This part keeps hose water, dust and clippings out of the battery bay in the belly of a robotic mower. It lies between the flat housing floor and a screwed cover, whose recess leaves 2 mm of height once its rim is seated. Measured from the bay's middle, x toward the tail, everything that needs the opening stays inside a polygon, rounded to 4 mm, with corners at (-48, ±40), (-8, ±67), (8, ±67) and (28, ±55) mm. The recess reaches 6.5 mm beyond that polygon all round. The cover comes off only for a new battery or to reach the USB socket beside it. We need 20,000 a year.

The cover's rim already fixes the gap at 2 mm, so the gasket needs only enough thickness to press on both faces. Closed-cell EPDM foam 3 mm thick is squeezed by a third. That takes up the waviness of two moulded faces with little force, where solid rubber squeezed as far would bow the cover between its screws. The cells must be closed: open-cell foam still lets water through at this squeeze.

The inner edge follows the given polygon with 4 mm corners, so the foam clears everything in the opening. The band is 6 mm wide all round, which leaves about 0.5 mm to the recess wall; the foam can be laid in by hand and is then held in place.

A closed ring in one piece has no joint that could leak. It is cut from sheet on a steel-rule die, which is cheap to make and handles soft foam well.

The part in build123d (millimetres):

```python
"""Battery gasket, unsqueezed. The bay's middle is at x = 50, y = 0; z = 0 is the face on the cover."""

import math
from build123d import *

FOAM_T = 3
GASKET_WINDOW, GASKET_W = [(2, 40, 4), (42, 67, 4), (58, 67, 4), (78, 55, 4)], 6


def both(half):
    """A closed outline from its half on +y, anticlockwise."""
    return [(p[0], -p[1], *p[2:]) for p in half] + [p for p in half[::-1] if p[1]]


def lean(height, draft):
    return abs(height) * math.tan(math.radians(draft))


def outline(corners, inset=0, place=lambda u, v: (u, v, 0)):
    """A wire through corners (u, v, radius), set in by inset."""
    points = [Vector(*c[:2]) for c in corners]
    hand = math.copysign(1, sum(a.cross(b).Z for a, b in zip(points, points[1:] + points[:1])))
    runs = []
    for k, p in enumerate(points):
        a, b = (p - points[k - 1]).normalized(), (points[(k + 1) % len(points)] - p).normalized()
        turn = math.atan2(a.cross(b).Z, a.dot(b))
        p = p + Vector(0, 0, hand).cross(a + b) * (inset / (1 + a.dot(b)))
        r = corners[k][2] and max(corners[k][2] - inset * hand * math.copysign(1, turn), 0.3)
        back = r * math.tan(abs(turn) / 2)
        runs.append([p - a * back, p + (b - a).normalized() * (r / math.cos(turn / 2) - r), p + b * back] if r else [p])
    runs, edges = [[Vector(place(p.X, p.Y)) for p in run] for run in runs], []
    for run, ahead in zip(runs, runs[1:] + runs[:1]):
        if len(run) > 1:
            edges.append(Edge.make_three_point_arc(*run))
        edges.append(Edge.make_line(run[-1], ahead[0]))
    return Wire(edges)


def stack(corners, levels):
    """One outline at levels (z, inset), joined by ruled faces."""
    return Solid.make_loft([outline(corners, inset, lambda u, v: (u, v, z)) for z, inset in levels], ruled=True)


def prism(corners, z0, z1, draft=1, inset=0):
    """The outline at z0, narrowing toward z1 by the draft."""
    if not draft:
        return Solid.extrude(Face(outline(corners, inset, lambda u, v: (u, v, z0))), (0, 0, z1 - z0))
    return stack(corners, [(z0, inset), (z1, inset + lean(z1 - z0, draft))])


with BuildPart() as gasket:
    add(prism(both(GASKET_WINDOW), 0, FOAM_T, 0, -GASKET_W))
    add(prism(both(GASKET_WINDOW), -1, FOAM_T + 1, 0), mode=Mode.SUBTRACT)

result = gasket.part
```
